The sensor post of a driverless truck, a 40 mm square tube with a 32 mm inside, needs a foot. It stands on a 12 mm steel plate with four M10 threads at ±40 mm in both directions from the post's axis, two 8 mm dowel pins at 42 mm to the left and right, and a 56 mm cable opening in the middle. A sheet cover leaves 57 mm free from the axis to the front and sides. A pull of 300 N one metre up must not shift the post. When the post has been off for repair, its lidar has to point the same way again within 0.05°. Eight leads run down through the tube. 300 a year.

The foot is a 110 mm square of S235, 12 mm thick, cut by laser, 2 mm clear of the cover's notch. The 300 N m from the post lifts two screws with about 1.6 kN each. Over the 20 mm from screw to tube that bends the plate with some 25 MPa, so it stays flat.

Screws in 11 mm holes can't bring back a heading, so the dowels do. Their holes are 8.03 mm and 84 mm apart; the play lets the post turn by 0.02° either way from the middle, so its heading can differ by 0.04° at most from one fitting to the next, within the 0.05° allowed. They are reamed from below after the tube is welded on, because the weld shrinks their pitch, and have a small chamfer at the underside to find the pins.

The cable hole is 32 mm, as wide as the inside of the tube.

CAD program (OpenSCAD, mm):

```openscad
// Mast flange.

$fn = 96;

eps = 0.01;

LEAD_IN = 0.5;
FLANGE = 110;
FLANGE_T = 12;
MAST_SCREWS = corners(40, 40);
MAST_DOWELS = [[0, -42], [0, 42]];
MAST_WAY = 32;
CLEAR_10 = 11;  // clearance hole for M10

TIGHT = 0.03;

function corners(dx, dy, centre = [0, 0]) =
    [for (i = [-1, 1], j = [-1, 1]) centre + [i * dx, j * dy]];

module holes(points, diameter) {
    for (p = points)
        translate(p)
            circle(d = diameter);
}

// Chamfers the lower mouths, at z = 0, of the bores of this size.
module lead_in(points, diameter) {
    for (p = points)
        translate([p[0], p[1], -eps])
            cylinder(
                h = LEAD_IN + 2 * eps,
                r1 = diameter / 2 + LEAD_IN + eps,
                r2 = diameter / 2 - eps
            );
}

module flange() {
    difference() {
        linear_extrude(FLANGE_T)
            difference() {
                offset(r = 10)
                    square(FLANGE - 2 * 10, center = true);
                holes(MAST_SCREWS, CLEAR_10);
                holes(MAST_DOWELS, 8 + TIGHT);
                holes([[0, 0]], MAST_WAY);
            }
        lead_in(MAST_DOWELS, 8 + TIGHT);
    }
}

flange();
```
